- Connects a robot's last wrist servo to the gripper's palm. Datum: front face of the servo horn, x forward, turning axis at the centre.
- Horn: two upright arms, 31 mm tip to tip and 1.5 thick, behind the datum; 1.6 × 6 screws at 8.5 above and below the axis, M2 in the centre. The fixed wrist plate is 4.5 behind the datum.
- Palm: a flat plate whose back edge is at x = 2 and underside 2.5 below the axis. A notch in the middle of that edge, 5 wide and 2.5 deep, leaves room for the head of the horn's M2 screw. The palm takes two 2.2 × 9.5 screws from below at x = 5.5, 8.5 either side of centre.
- The gripper's servo hangs under the palm from x = 9.9.
- Torque 0.22 N m at stall; the hand and its 20 g load bend the joint by about 0.025 N m.
- Must come apart with a small screwdriver. 50 a year.

The horn is upright and the palm lies flat, so the piece is a disc with two lugs under the palm. The disc is 32 mm across and 4 mm thick. A slot 2 mm deep across its back takes the horn, whose arms turn it through the slot's walls. The disc's back stays 2.5 mm clear of the wrist plate.

Each lug is 7 mm long, 9 wide and 6 deep, and ends 0.9 mm short of the gripper's servo. The gap of 8 mm between them leaves the lower horn screw's head free. If the palm tips over the lugs' front edges, the screws are 3.5 mm back and share 25 / 3.5 = 7 N. Their heads are sunk 1.5 mm, so 5 mm of each screw bites into the palm.

I print it in PETG with its back on the bed and support in the slot. The lugs then grow straight up from the disc. Their layers lie across the bending, which is acceptable at this load.

The model, in build123d:

```python
"""Flange. A disc on the twist servo's horn, with two lugs that the palm lies on.

Drawn from the wrist's bend axis: the datum, the horn's front face, is at x = 20.5 here.
"""

import math
from build123d import *

EDGE = 0.4
LEAD_IN = 0.5
FIT = 0.2
SMALL_CLEAR = 2.4
SMALL_SINK = 4.8
TINY_CLEAR = 1.8
M2_CLEAR = 2.3
MIC_HORN = 13
BAR_R = 15.5
BAR_ROOT_W = 5
BAR_TIP_W = 4
BAR_HUB_D = 7
BAR_HOLES = (6.5, 8.5, 10.5, 12.5)
BAR_RUN_OUT = 20
TWIST_SEAT_X = 7.5
FLANGE_R, FLANGE_T, FLANGE_POCKET = 16, 4, 2
FLANGE_X = TWIST_SEAT_X + MIC_HORN - FLANGE_POCKET
FLANGE_FACE = FLANGE_X + FLANGE_T
PALM_LUG_L, PALM_LUG_W, PALM_LUG_T, PALM_LUG_Y, PALM_GRIP = 7, 9, 6, 8.5, 4.5
PALM_Z = -2.5
X = Vector(1, 0, 0)
Z = Vector(0, 0, 1)
ON_BED = (Align.CENTER, Align.CENTER, Align.MIN)
SIDES = (-1, 1)


def cut_holes(holes):
    """Bores each (mouth, direction, diameter, depth) into the piece that is being built."""
    for mouth, way, d, depth in holes:
        with Locations(Plane(origin=mouth, z_dir=way)):
            Cylinder(d / 2, depth, align=ON_BED, mode=Mode.SUBTRACT)


def break_edges(part, axis=Axis.Z):
    """Chamfers the outlines of a plate's two faces."""
    faces = part.faces().filter_by(axis).sort_by(axis)
    chamfer([edge for face in (faces[0], faces[-1]) for edge in face.outer_wire().edges()], EDGE)


def cut_pocket(outline, depth, lead_in=LEAD_IN):
    """Sinks an outline into the face that it lies on, with a lead-in round its mouth."""
    face = outline.faces()[0]
    inward = -face.normal_at()
    extrude(face, depth, dir=inward, mode=Mode.SUBTRACT)
    mouth = Face(face.outer_wire().offset_2d(lead_in, kind=Kind.INTERSECTION))
    loft([mouth, face.translate(inward * lead_in)], ruled=True, mode=Mode.SUBTRACT)


def bar_outline(plane, gap=0, arms=(BAR_R, -BAR_R)):
    """The tapered arms of a micro servo's horn, each reaching that far along x."""
    taper = (BAR_ROOT_W - BAR_TIP_W) / 2 / (BAR_R - BAR_TIP_W / 2)
    with BuildSketch(plane) as bar:
        Circle(BAR_HUB_D / 2 + gap)
        for reach in arms:
            side, neck = math.copysign(1, reach), abs(reach) - BAR_TIP_W / 2
            root, tip = BAR_ROOT_W / 2 + gap, BAR_ROOT_W / 2 - taper * neck + gap
            with BuildLine():
                Polyline((side * neck, tip), (0, root), (0, -root), (side * neck, -tip))
                ThreePointArc((side * neck, -tip), (side * (neck + tip), 0), (side * neck, tip))
            make_face()
    return bar.sketch


BAR_SCREWS = [side * BAR_HOLES[1] for side in SIDES]
PALM_SCREWS = [(FLANGE_FACE + PALM_LUG_L / 2, side * PALM_LUG_Y) for side in SIDES]

with BuildPart() as flange:
    with BuildSketch(Plane.YZ.offset(FLANGE_X)):
        Circle(FLANGE_R)
    extrude(amount=FLANGE_T)
    break_edges(flange, Axis.X)
    with Locations(*[(x, y, PALM_Z - PALM_LUG_T) for x, y in PALM_SCREWS]):
        Box(PALM_LUG_L, PALM_LUG_W, PALM_LUG_T, align=ON_BED)
    cut_pocket(bar_outline(Plane(origin=(FLANGE_X, 0, 0), x_dir=Z, z_dir=-X), FIT / 2, (BAR_RUN_OUT, -BAR_RUN_OUT)), FLANGE_POCKET)
    cut_holes([((FLANGE_X, 0, z), X, TINY_CLEAR, FLANGE_T) for z in BAR_SCREWS] + [((FLANGE_X, 0, 0), X, M2_CLEAR, FLANGE_T)])
    with Locations(*[Plane(origin=(x, y, PALM_Z - PALM_LUG_T), z_dir=-Z) for x, y in PALM_SCREWS]):
        CounterBoreHole(SMALL_CLEAR / 2, SMALL_SINK / 2, PALM_LUG_T - PALM_GRIP, PALM_LUG_T)

result = flange.part
```
